- Side bearing between a turning hose pipe and a fixed nut on a pool cleaner.
- Datum: a step inside the nut, 38.9 mm bore, on which the part stands; up positive.
- Nut's seat: 40.7 mm across at 0, 40.95 at 9.9, flaring to 42.3 at 10.6.
- Pipe: ASA, 38.0 mm across, smooth up to 12.1.
- A thrust washer, 40.6 mm across, has its underside at 12.3 and may bear on the part with 10 N.
- Side load 17 N, turning slowly either way, in water with sand and no grease.
- Slides out by hand as a spare, once the washer is off.
- Yearly need: 40,000.

Sand will get in, so I want a material soft enough to let grains bed in before they score the pipe. HDPE does that and runs wet. The load is small, though the pipe at first touches only the bore's waist. Once 0.013 mm has worn off there, the contact is about 13 mm wide and 1 mm long at its middle, some 9 mm² in all. On that, 17 N makes 2 MPa, and HDPE yields at over 20 MPa.

The neighbours leave little room, so the wall is about 1.1 mm, and 0.9 mm at the foot. The bore is 38.4 mm at mid-length, 0.2 mm clear of the pipe all round, and opens by 1.5 degrees toward both ends so that two cores can form it. The outside sits about 0.1 mm free in the nut and slides out by hand.

At 12 mm long, the bush stops 0.3 mm short of the washer. A rim at the top, 41.4 mm across and 1.2 mm thick, keeps the washer's edge on the face when the pipe sits to one side; a centred washer would find room on the wall alone. It also carries the gate, away from both running and seating surfaces.

CAD program (OpenSCAD, mm):

```openscad
// Swivel bush. Takes the hose's side pull; polyethylene runs wet on the pipe and lets sand bed in. Its rim carries the gate and the washer

$fn = 180;

JOURNAL_R = 19;
BUSH_L = 12;
BUSH_T = 1.2;
BUSH_RIM_R = 20.7;
BUSH_RIM_T = 1.2;

BUSH_BORE_R = JOURNAL_R + 0.2;
BUSH_R = BUSH_BORE_R + BUSH_T;

lean = BUSH_L / 2 * tan(1.5);
rim = [[BUSH_R, BUSH_L - BUSH_RIM_T], [BUSH_RIM_R, BUSH_L - BUSH_RIM_T], [BUSH_RIM_R, BUSH_L]];

module bush() {
    rotate_extrude()
        polygon(concat(
            [[BUSH_BORE_R + lean, 0], [BUSH_R - lean, 0]],
            rim,
            [[BUSH_BORE_R + lean, BUSH_L], [BUSH_BORE_R, BUSH_L / 2]]
        ));
}

bush();
```
